We need the insulating cover over the live parts of a 600 V plug-in meter adapter. Fitters must see the wires through it. Heights are from the adapter's back, x and y from the meter's axis.

Blades, 19 x 2.4, enter at x = ±36.5 and -11.2, y = ±37.5, and at (11.2, -37.5); the jaws below reach z = 46.3. Six bars, 5 thick with tops at z = 21, run at least 4.1 apart on the attached centrelines; the housing puts one wall in each gap from its floor at z = 3. A dry meter lifts the bars with 380 N.

Eight wire clamps at 19.5 pitch, y = -126, have tops at z = 40. The middle two share a neutral link, also 5 thick with its top at z = 21. Each of the eight clamps has two 12.7 screws, 17.5 apart, rising to z = 48.4. Housing posts at (±86.5, -136) end at z = 52.5; the terminal cover locates above them. An earth frame clamps the deck at z = 29; its 9.4 sleeves pass through the deck at (0, 70.5) and (±79.5, -74.5), and mounting screws in 7 mm holes at (±79.5, -94.5). A lower rim piece needs holding down by its ledge: radius 77.8, z = 42. V-0, 10,000 a year.

Clear V-0 polycarbonate, moulded in a polished straight-pull tool, lets the fitter see the wires. The sprue sits in the middle of the deck and is milled off.

The deck is 2.5 mm thick. Pockets with 1.5 mm walls rise over the jaws. Their slots taper from 7.6 x 22.8 mm to 4 x 20.2 mm, so a blade up to 1.9 mm off lengthwise still finds its way in.

Under the deck, 1.7 mm walls hang beside the housing's walls and reach z = 3.6. They lengthen the path between phases and stiffen the deck. Pads 0.15 mm above the bars take the meter's pull.

Over the clamps a hood carries 2 mm dividers and a guard tube for each screw. The tubes end at z = 50, above the tops of the screws. Three catches hold the rim piece; pins through the deck form their undersides, which leaves a window below each.

The part in build123d (millimetres):

```python
"""Shield."""

from math import cos, radians, tan
from build123d import *

WALL, RIB, PLAY, SNUG, ROOT_R = 2.5, 2, 0.3, 0.15, 0.6
FAR = 200  # beyond every piece
DRAFT = 0.5
FLOOR = 3
DECK = 26.5
SHOULDER = 45.5
DECK_TOP = DECK + WALL
POCKET_TOP = 49
TUBE_TOP = 50
POST_TOP = 52.5
BOSS_TOP = 60
RIM_R = 86
BORE_R = 79.1
SKIRT_R = 77.6
LEDGE = 42
CATCH_ANGLES, CATCH_W, CATCH_T, CATCH_H, BARB = (-125, -90, -55), 10, 1.7, 3.4, 1.35
SPLAY = 7
NECK_U = 73.8
SIDE_V = -21
NECK_V = -112.5
FIX_X, SLEEVE_Y, MOUNT_Y, LUG_Y = 79.5, -74.5, -94.5, 70.5
SLEEVES = [(0, LUG_Y), (-FIX_X, SLEEVE_Y), (FIX_X, SLEEVE_Y)]
MOUNTS = [(-FIX_X, MOUNT_Y), (FIX_X, MOUNT_Y)]
MOUNT_D = 7
WELL_D = 10.2
HANGER_W = 26
PITCH, TERMINAL_Y, SCREW_GAP = 19.5, -126, 17.5
TERMINALS = [(k - 3.5) * PITCH for k in range(8)]
SCREW_PLACES = [(x, TERMINAL_Y + dy) for x in TERMINALS for dy in (SCREW_GAP / 2, -SCREW_GAP / 2)]
HALF_W, FRONT, HOOD_BACK, HOOD_FRONT, WING_FRONT, BAY_BACK = 87, -159, -103.5, -153.5, -146, -100
TROUGH_X = 77.3
POSTS = [(x, -136) for x in (-86.5, 86.5)]
BOSS_D = 16
BOSS_BORE = 11.4
TUBE_D = 15.8
TUBE_BORE = 13.3
COLLAR_L = 35
COLLAR_TOP = 40
PORT_H = 15
PORT_Z = 22.7
PORT_TOP = PORT_Z + PORT_H / 2
HOOD = COLLAR_TOP + PLAY
OUTER_X, INNER_X, ROW_Y = 36.5, 11.2, 37.5
JAWS = [(-OUTER_X, ROW_Y), (-INNER_X, ROW_Y), (OUTER_X, ROW_Y), (OUTER_X, -ROW_Y), (-INNER_X, -ROW_Y), (-OUTER_X, -ROW_Y)]
SINGLE_POCKETS = [Pos(x, ROW_Y) for x in (-OUTER_X, -INNER_X, INNER_X, OUTER_X)] + [Pos(x, -ROW_Y) for x in (-OUTER_X, OUTER_X)] + [Pos(x, 0) * Rot(Z=90) for x in (-OUTER_X, OUTER_X)]
CELLS = SINGLE_POCKETS + [Pos(x, -ROW_Y) for x in (-INNER_X, INNER_X)]
POCKET_W, POCKET_L, POCKET_WALL, ROOF, SLOT_W, SLOT_L, MOUTH_W, MOUTH_L = 14.7, 24.2, 1.5, 2.2, 4, 20.2, 7.6, 22.8
JAW_W = 18
BAR_T, BAR_R, LANE = 5, 7.5, 9.25
BAR_H, BAR_Z = 15, 6  # the bars' height, and the level of their undersides
BAR_TOP = BAR_Z + BAR_H
BAR_END = TERMINAL_Y - COLLAR_L / 2
SLANT, SLANT_Y, LOAD_Y, LOW_TAIL = 25, 3.5, -10, -61.5
LINE_Y = 21  # keeps the first bend clear of the jaw
TOP_TAIL = 53
PAD_OFF = 13
PADS = [(x, y + dy) for x, y in JAWS for dy in (-PAD_OFF, PAD_OFF) if (x, y, dy) != (OUTER_X, -ROW_Y, PAD_OFF)] + [(x, BAY_BACK - RIB) for x in TERMINALS]
FINS = [(56.5, -80, -60, SHOULDER), (20.5, -93, -80, DECK_TOP + 3)]  # x, front, back, top
FIN_T, BEAD_X, BEAD_Y, PANEL_X, BEAD_W, BEAD_H, KERB_W = 1.6, 58, -82, 36, 1.2, 0.8, 1.4
RELIEF_X, RELIEF_Y, RELIEF, DISH_D, PIP_X, PIP_Y, MARK_Y = 38, -58.5, (30, 15), 24, 82, -108.5, -149
TUBE_WEB, NUB, SKIRT_GAP, LIP_T, GATE_D = 6, (7.5, 4), HANGER_W + 8, 1.5, 10
HOOD_END = 4 * PITCH + RIB / 2
ARM_U = 72
FOOT_U = 60.3
FOOT_T = 3.5
HEEL_V = -54
KNEE_V = -75.3


def side(*points):
    """Points (U, V) of the neck's right side, as (x, y)."""
    return [tuple(Vector(p).rotate(Axis.Z, SPLAY))[:2] for p in points]


def both(points):
    """A right half outline, drawn from top to bottom, and its mirror image."""
    return [(-x, y) for x, y in points] + points[::-1]


def slant(x, lanes=0):
    """The point at x on the diagonal bar, or so many lanes beside it."""
    return x, SLANT_Y + x * tan(radians(SLANT)) + lanes * LANE / cos(radians(SLANT))


def lane(n):
    return TERMINALS[0] + n * LANE


RIB_END = BAY_BACK - 3
MID_X = 24
OUTSIDE_X = TERMINALS[6] - LANE / 2
RIB_R = 5
BARRIER_T, LAP = 1.7, 0.9
BARRIERS = [
    [(-MID_X, TOP_TAIL), (-MID_X, LINE_Y - LANE / 2), (lane(0.5), LINE_Y - LANE / 2), (lane(0.5), -87), (-3 * PITCH - LAP, -95), (-3 * PITCH - LAP, RIB_END)],
    [slant(28, 0.5), slant(lane(1.5), 0.5), (lane(1.5), -79), (-2 * PITCH - LAP, -85), (-2 * PITCH - LAP, RIB_END)],
    [slant(40, -0.5), slant(lane(2.5), -0.5), (lane(2.5), -66), (-PITCH - LAP, -76), (-PITCH - LAP, RIB_END)],
    [(69, LOAD_Y + LANE / 2), (4, LOAD_Y + LANE / 2)],
    [(-MID_X, LOW_TAIL - 5), slant(-MID_X, -1.5), (-6, LOAD_Y - LANE / 2), (3 * PITCH - LAP, LOAD_Y - LANE / 2), (3 * PITCH - LAP, RIB_END)],
    [(2 * PITCH + LAP, RIB_END), (2 * PITCH + LAP, -78), (OUTSIDE_X, -68), (OUTSIDE_X, LOAD_Y - 1.5 * LANE), (BAR_R - INNER_X, LOAD_Y - 1.5 * LANE)],
]
SIDE_X = 71.8
SIDE_Y = 12
SIDE_WALLS = [[(s * SIDE_X, SIDE_Y), (s * SIDE_X, RIB_END + 1), (s * 4 * PITCH, RIB_END + 1)] for s in (-1, 1)]
NEUTRAL_RIGHT = [(MID_X, LOAD_Y - 1.5 * LANE - LAP), (MID_X, LOW_TAIL), (PITCH, -72), (PITCH, RIB_END)]


def level(z):
    return Plane.XY.offset(z)


def rise(height, angle=DRAFT, mode=Mode.ADD):
    """Extrudes the pending level sketch up or down; its walls lean in by angle."""
    solids = []
    for solid in extrude(amount=height, dir=(0, 0, 1), mode=Mode.PRIVATE).solids():
        base = solid.faces().sort_by(Axis.Z)[0 if height > 0 else -1]
        walls = [f for f in solid.faces() if abs(f.normal_at().Z) < 0.5]
        solids.append(solid.draft(walls, Plane(base.center(), z_dir=(0, 0, height)), angle))
    return add(solids, mode=mode)


def outline(points, mode=Mode.ADD):
    """A polygon of the sketch, whichever way round it is listed."""
    turn = sum(a[0] * b[1] - a[1] * b[0] for a, b in zip(points, points[1:] + points[:1]))
    Polygon(*(points if turn > 0 else points[::-1]), align=None, mode=mode)


def corners(x0, x1, y0, y1):
    return [(x0, y0), (x1, y0), (x1, y1), (x0, y1)]


def band(points, width, radius):
    """A face of even width along a middle line with rounded corners."""
    with BuildSketch() as face:
        with BuildLine() as line:
            FilletPolyline(*points, radius=radius) if len(points) > 2 else Line(*points)
        trace(line.edges(), line_width=width)
    return face.sketch


def barrier(path, left=0, width=BARRIER_T):
    """The root of a wall that runs so far to the left of a path."""
    ways = [(Vector(b) - Vector(a)).normalized().rotate(Axis.Z, 90) for a, b in zip(path, path[1:])]
    points = [Vector(p) + (u + v) * (left / (1 + u.dot(v))) for p, u, v in zip(path, ways[:1] + ways, ways + ways[-1:])]
    return band(points, width, RIB_R)


def shield_hollows():
    """The insides of the jaw pockets, and the windows under the catches."""
    with BuildPart() as hollows:
        with BuildSketch(level(DECK)):
            with Locations(CELLS):
                RectangleRounded(POCKET_W - 2 * POCKET_WALL, POCKET_L - 2 * POCKET_WALL, 0.8)
            with Locations((0, -ROW_Y)):
                RectangleRounded(2 * INNER_X - POCKET_W + 0.5, POCKET_L - 2 * POCKET_WALL, 0.8)
        rise(POCKET_TOP - ROOF - DECK, 2 * DRAFT)
        with BuildSketch(level(DECK)):  # a pocket's wall thickens where a barrier passes under it
            add([barrier(path, LAP, BARRIER_T + 2 * SNUG) for path in BARRIERS])
        rise(POCKET_TOP - DECK, -2 * DRAFT, Mode.SUBTRACT)
        with BuildSketch(level(FLOOR)):
            with Locations([Rot(Z=a) for a in CATCH_ANGLES]):
                outline(corners(SKIRT_R - 0.5, SKIRT_R + WALL, -CATCH_W / 2 - 0.5, CATCH_W / 2 + 0.5))
        rise(LEDGE + SNUG - FLOOR)
    return hollows.part


def hood_hollow():
    """The room under the shield's terminal hood and its two wings."""
    with BuildPart() as hollow:
        with BuildSketch(level(DECK)):
            outline(corners(-FAR, FAR, -FAR, HOOD_BACK - WALL))
        rise(POST_TOP - DECK)
        with BuildSketch(level(HOOD)):
            outline(corners(-HOOD_END, HOOD_END, -FAR - 1, BAY_BACK))
        rise(POST_TOP - HOOD, -DRAFT, Mode.SUBTRACT)
    return hollow.part


wing = POST_TOP + WALL
with BuildPart() as hood:
    with BuildSketch(level(DECK)):
        outline(corners(-HALF_W - 0.7, HALF_W + 0.7, HOOD_FRONT, HOOD_BACK))
    rise(wing - DECK)
    with BuildSketch(level(wing)):
        outline(corners(-TROUGH_X, TROUGH_X, FRONT, BAY_BACK))
    rise(HOOD + WALL - wing, mode=Mode.SUBTRACT)
    add(hood_hollow(), mode=Mode.SUBTRACT)
    with BuildSketch(level(POST_TOP)):
        outline(corners(HOOD_END + PLAY, FAR, FRONT, WING_FRONT))
        mirror(about=Plane.YZ)
    rise(WALL, -DRAFT, Mode.SUBTRACT)
with BuildPart() as dividers:
    with BuildSketch(level(HOOD)):
        with GridLocations(PITCH, 0, 9, 1):
            outline(corners(-RIB / 2, RIB / 2, FRONT, BAY_BACK))
    rise(FLOOR + PLAY - HOOD)
    split(bisect_by=Plane((0, HOOD_FRONT + PLAY, HOOD), z_dir=(0, 10, 1)))
    with Locations((0, HOOD_BACK - 1, DECK + 1)):
        Box(2 * HALF_W, 10, HOOD, align=(Align.CENTER, Align.MIN, Align.MIN), mode=Mode.SUBTRACT)
with BuildPart() as pockets:
    with BuildSketch(level(DECK_TOP)):
        with Locations(SINGLE_POCKETS):
            RectangleRounded(POCKET_W, POCKET_L, 2.2)
        with Locations((0, -ROW_Y)):
            RectangleRounded(POCKET_W + 2 * INNER_X, POCKET_L, 2.2)
    rise(POCKET_TOP - DECK_TOP, 2 * DRAFT)
    fillet(pockets.edges().group_by(Axis.Z)[-1], 0.8)
with BuildPart() as slot:  # its sides and ends steer the blade
    with BuildSketch(Plane.XZ):
        outline(both([(MOUTH_W / 2, POCKET_TOP), (SLOT_W / 2, POCKET_TOP - ROOF + 0.8), (SLOT_W / 2, POCKET_TOP - ROOF)]))
    extrude(amount=POCKET_L, both=True)
    with BuildSketch(Plane.YZ):
        outline(both([(MOUTH_L / 2, POCKET_TOP), (SLOT_L / 2, POCKET_TOP - ROOF)]))
    extrude(amount=POCKET_W, both=True, mode=Mode.INTERSECT)
with BuildPart() as catch:  # holds the rim filler down
    root = SKIRT_R - PLAY
    with BuildSketch(level(DECK_TOP)):
        outline(corners(root - CATCH_T, root + BARB + 0.1, -CATCH_W / 2, CATCH_W / 2))
    rise(LEDGE + CATCH_H - DECK_TOP)
    split(bisect_by=Plane((root + BARB, 0, LEDGE + 0.8), z_dir=(-2, 0, -1)))
with BuildPart() as shield:
    with BuildSketch(level(DECK)):
        Circle(BORE_R - 0.1)
        outline(both(side((NECK_U - PLAY, SIDE_V), (NECK_U - PLAY, NECK_V - 2))))
    rise(WALL)
    with BuildSketch(level(DECK)):  # skirt inside the ring wall
        Circle(BORE_R - 0.1)
        Circle(BORE_R - 0.1 - RIB, mode=Mode.SUBTRACT)
        outline(both([(SKIRT_GAP / 2, RIM_R), (SKIRT_GAP / 2, LOAD_Y), (RIM_R, LOAD_Y), (RIM_R, -RIM_R)]), Mode.SUBTRACT)
    rise(FLOOR + ROOT_R - DECK)
    add(pockets)
    deck = shield.faces().filter_by_position(Axis.Z, DECK_TOP - 0.01, DECK_TOP + 0.01).sort_by(SortBy.AREA)[-1]
    fillet(deck.inner_wires().edges(), ROOT_R)
    add([hood.part, dividers.part])
    with BuildSketch(level(DECK)):  # walls between and beside the bars; they run on into the dividers, and stiffen deck and hood
        add([barrier(path, LAP) for path in BARRIERS] + [barrier(path) for path in [*SIDE_WALLS, NEUTRAL_RIGHT]])
    rise(FLOOR + ROOT_R - DECK)
    with BuildSketch(level(FLOOR)):  # notch for the rivets of the lower right jaw
        with Locations((OUTSIDE_X, -ROW_Y)):
            Rectangle(BAR_T, JAW_W - 2)
    rise(BAR_TOP - 1 - FLOOR, mode=Mode.SUBTRACT)
    with Locations([Rot(Z=a) for a in CATCH_ANGLES]):
        add(catch)
    add(shield_hollows(), mode=Mode.SUBTRACT)
    with Locations(CELLS + [Pos(0, -ROW_Y)]):
        add(slot, mode=Mode.SUBTRACT)
    with BuildSketch(level(HOOD + WALL)):  # guard tubes round the set screws
        with Locations(SCREW_PLACES):
            Circle(TUBE_D / 2)
        with Locations([(x, TERMINAL_Y) for x in TERMINALS]):
            Rectangle(TUBE_WEB, SCREW_GAP)
    rise(TUBE_TOP - HOOD - WALL)
    with BuildSketch(level(POST_TOP)):  # bosses that locate the terminal cover; the sealing ring holds it on
        with Locations(POSTS):
            Circle(BOSS_D / 2)
        outline(corners(-HOOD_END - PLAY, HOOD_END + PLAY, FRONT, BAY_BACK), Mode.SUBTRACT)
    rise(WALL, 0)
    with BuildSketch(level(wing)):
        with Locations(POSTS):
            Circle(BOSS_D / 2)
    rise(BOSS_TOP - wing)
    for places, d, top, bottom in ((SCREW_PLACES, TUBE_BORE, TUBE_TOP, HOOD), (POSTS, BOSS_BORE, BOSS_TOP, POST_TOP), (MOUNTS, MOUNT_D, DECK_TOP, DECK)):
        with BuildSketch(level(bottom)):
            with Locations(places):
                Circle(d / 2)
        rise(top - bottom, -DRAFT, Mode.SUBTRACT)
    with BuildSketch(level(DECK)):  # openings for the frame's sleeves
        with Locations(SLEEVES[0]):
            Circle(WELL_D / 2)
        with GridLocations(2 * FIX_X + WELL_D, 0, 2, 1), Locations((0, SLEEVE_Y)):
            SlotCenterToCenter(WELL_D, WELL_D)
    rise(WALL, -DRAFT, Mode.SUBTRACT)
    with BuildSketch(level(HOOD)):  # lip in front of the collars
        outline(corners(-4 * PITCH, 4 * PITCH, BAR_END - PLAY - LIP_T, BAR_END - PLAY))
    rise(PORT_TOP + 3 - HOOD)
    with BuildSketch(level(DECK)):  # pads that hold the bars down against the meter's pull and in their collars
        with Locations(PADS):
            Rectangle(BAR_T, BARRIER_T)
            Rectangle(BARRIER_T, 2 * RIB)
    rise(BAR_TOP + SNUG - DECK)
    for x, y0, y1, top in FINS:  # fins under the filler's flange
        with BuildSketch(level(DECK_TOP)):
            outline(corners(x - FIN_T / 2, x + FIN_T / 2, y0, y1))
            mirror(about=Plane.YZ)
        rise(top - DECK_TOP)
    with BuildSketch(level(DECK_TOP)):  # kerbs along the frame's feet
        add(band(side((ARM_U - KERB_W, HEEL_V), (FOOT_U - KERB_W, KNEE_V), (FOOT_U - KERB_W, NECK_V)), KERB_W, 3))
        mirror(about=Plane.YZ)
    rise(FOOT_T)
    with BuildSketch(level(DECK_TOP)):  # bead across the neck
        add(band(both([(BEAD_X, HOOD_BACK - 1), (BEAD_X, BEAD_Y)]), BEAD_W, 7))
        with GridLocations(2 * PANEL_X, 0, 2, 1):
            outline(corners(-BEAD_W / 2, BEAD_W / 2, HOOD_BACK - 1, BEAD_Y))
    rise(BEAD_H)
    with BuildSketch(level(DECK_TOP)):  # reliefs for the meter's feet, and the dish round the gate
        with GridLocations(2 * RELIEF_X, 0, 2, 1), Locations((0, RELIEF_Y)):
            RectangleRounded(*RELIEF, 1.5)
        Circle(SKIRT_R - 3, mode=Mode.INTERSECT)
        Circle(DISH_D / 2)
        Circle(GATE_D / 2, mode=Mode.SUBTRACT)
    extrude(amount=-0.3, mode=Mode.SUBTRACT)
    with BuildSketch(level(DECK_TOP)):  # nubs behind the neutral bays
        with GridLocations(PITCH, 0, 2, 1), Locations((0, HOOD_BACK + 1)):
            Rectangle(*NUB)
    rise(1.5)
    with BuildSketch(level(HOOD + WALL)):  # linked rings mark the two neutral terminals
        with Locations((0, MARK_Y)):
            Rectangle(PITCH, 0.5)
            with GridLocations(PITCH, 0, 2, 1):
                Circle(2.8)
                Circle(2.3, mode=Mode.SUBTRACT)
    extrude(amount=0.2)
    with BuildSketch(level(wing)):  # pips under the terminal cover
        with GridLocations(2 * PIP_X, 0, 2, 1), Locations((0, PIP_Y)):
            SlotOverall(4, 2, rotation=90)
    extrude(amount=0.6)

result = shield.part
```
